A travelling wash gantry draws its cable and hoses along an overhead track beside the lane. This arm reaches out from the gantry's right column to them.

Distances run outward from the column's centreline.
- The column is 120 mm wide; the arm is fixed across its rear face.
- A clamp for the cable and hoses stands on the arm. Its foot reaches from 642 to 752 mm.
- A 20 mm round bar stands on the arm at 620 mm. It pushes the cable carriers along the track, 340 mm above the arm's centre and 705 mm out.
- With stiff, icy hoses the push is taken as 300 N, along the lane.
- The gantry passes fixed masts whose faces stand at 815 mm. Keep at least 30 mm clear.
- After galvanising, a plastic plug closes each end of the arm. Its head stands out 4 mm.
- Outdoors, all year. One per gantry, 150 a year.

The push bends the arm sideways and also twists it, because it acts 340 mm higher up. A closed square tube resists both. I saw it from 50 × 50 × 4 mm S235 tube, weld it on and galvanise it with the leg.

From the column's edge at 60 mm to the push is 645 mm, so the bending moment is 300 × 0.645 = 194 N m. With a modulus of about 10,000 mm³ that is 19 MPa, and the arm bends by about 0.5 mm. The twist is 300 × 0.34 = 102 N m over the 560 mm from the column's edge to the bar. It adds about 6 MPa of shear and 0.6 mm at the push, so the arm gives about 1.1 mm there.

It is 830 mm long. It starts at the column's inner edge, so the weld runs over the full 120 mm, and ends at 770 mm. That is 18 mm past the clamp's foot and 45 mm short of the masts, or 41 mm with the plug's head. Both ends stay open for the zinc to drain, and are plugged afterwards.

The model, in CadQuery:

```python
"""Tow arm. It runs outward along z; z = 0 is its inner end, 60 mm inward of the column's centreline."""

import cadquery as cq


def rhs(w, h, wall):
    return {"type": "box", "w": w, "h": h, "wall": wall, "r": 2 * wall}


CARRIER = rhs(50, 50, 4)
TOW_LENGTH = 830


def bar(stock, length):
    """A length of hollow section, square at both ends."""
    w, h, wall, r = stock["w"], stock["h"], stock["wall"], stock["r"]
    outer = cq.Workplane("XY").rect(w, h).extrude(length).edges("|Z").fillet(r)
    bore = (
        cq.Workplane("XY")
        .rect(w - 2 * wall, h - 2 * wall)
        .extrude(length)
        .edges("|Z")
        .fillet(r - wall)
    )
    return outer.cut(bore)


result = bar(CARRIER, TOW_LENGTH)
```
